Partition between the fans of a 2U server. Seven stand side by side in each machine, so we need 350,000 a year. They work in moving air up to 50 °C. Measured rearward from the rack posts' face (y) and up from the chassis underside (z), in mm:

- Cage walls at y 190 to 191 and 264 to 265, each with slots 1.2 wide and 10.2 high, centred on z 32 and 62.
- Chassis floor z 0 to 1, with a slot 1.6 × 6.2 at y 205.
- Motherboard from y 250 rearward, top at z 7.
- Lid underside z 86.
- Fan modules drop in at both sides and need 67.7 between partitions that repeat every 68.7. Each module has a barb, 16 wide and 5 high, centred on y 232, with its flat top at z 71. It reaches 1 mm into the partition and must hold the module down.

The middle partition also passes a 60 N push along y from the lid's latch into the floor.

The pitch leaves exactly 1 mm for the partition, and sheet steel does the job at that thickness. It is a flat galvanised blank with no bends, which suits a progressive die at 350,000 a year.

Two tabs at each end pass through the cage's walls, flush with their far faces, where they can be welded. The body fills the space between the walls up to z 84, 2 below the lid. From y 248.5 its lower edge steps up to z 8 to clear the motherboard.

A toe 6 wide reaches through the floor's thickness. With all 60 N on one toe, its edge bears on 1 × 1 mm, 60 MPa, which the steel takes.

The barb's window is 18 × 6, so the barb has 1 mm at each side. Its upper edge lies at z 71.5, 0.5 above the barb, which limits how far a module can lift.

The part in FreeCAD (millimetres):

```python
"""Fan divider, drawn flat: x runs rearward from the rack posts' face, y up from the chassis underside."""

import FreeCAD as App
import Part
from FreeCAD import Vector

T = 1
FAN_FRONT = 190
FAN_REAR = 265
FAN_TOP = 84
DIVIDER_TABS = (32, 62)
TOE_Y, TOE_W = FAN_FRONT + 15, 6  # the dividers' toes stand in slots of the floor and take the pull of the lid's latch
PINCH_Y = 4.5
TONGUE_W = 16
BARB_Z = 70
BOARD_TOP = 7
BOARD_OUTLINE = [(-212, 250), (212, 250), (212, 720), (-96, 720), (-96, 596), (-136, 596), (-136, 560), (-212, 560)]

FAN_Y = (FAN_FRONT + FAN_REAR) / 2
STEP_Y = BOARD_OUTLINE[0][1] - 1.5  # dividers and housings step over the motherboard here

outline = [
    (FAN_FRONT + T, T),
    (STEP_Y, T),
    (STEP_Y, BOARD_TOP + 1),
    (FAN_REAR - T, BOARD_TOP + 1),
    (FAN_REAR - T, FAN_TOP),
    (FAN_FRONT + T, FAN_TOP),
]
tabs = [Part.makeBox(FAN_REAR - FAN_FRONT, 10, T, Vector(FAN_FRONT, z - 5, 0)) for z in DIVIDER_TABS]
toe = Part.makeBox(TOE_W, 2 * T, T, Vector(TOE_Y - TOE_W / 2, 0, 0))
slot = Part.makeBox(
    TONGUE_W + 2,
    6,
    T,
    Vector(FAN_Y + PINCH_Y - (TONGUE_W + 2) / 2, T + BARB_Z - 2.5 - 3, 0),
)
slot = slot.makeFillet(0.5, [e for e in slot.Edges if abs(e.Vertexes[0].Z - e.Vertexes[1].Z) > T / 2])

points = [Vector(x, y, 0) for x, y in outline]
plate = Part.Face(Part.makePolygon(points + points[:1])).extrude(Vector(0, 0, T))
divider = plate.multiFuse(tabs + [toe]).cut(slot).removeSplitter()

result = divider
Part.show(result)
```
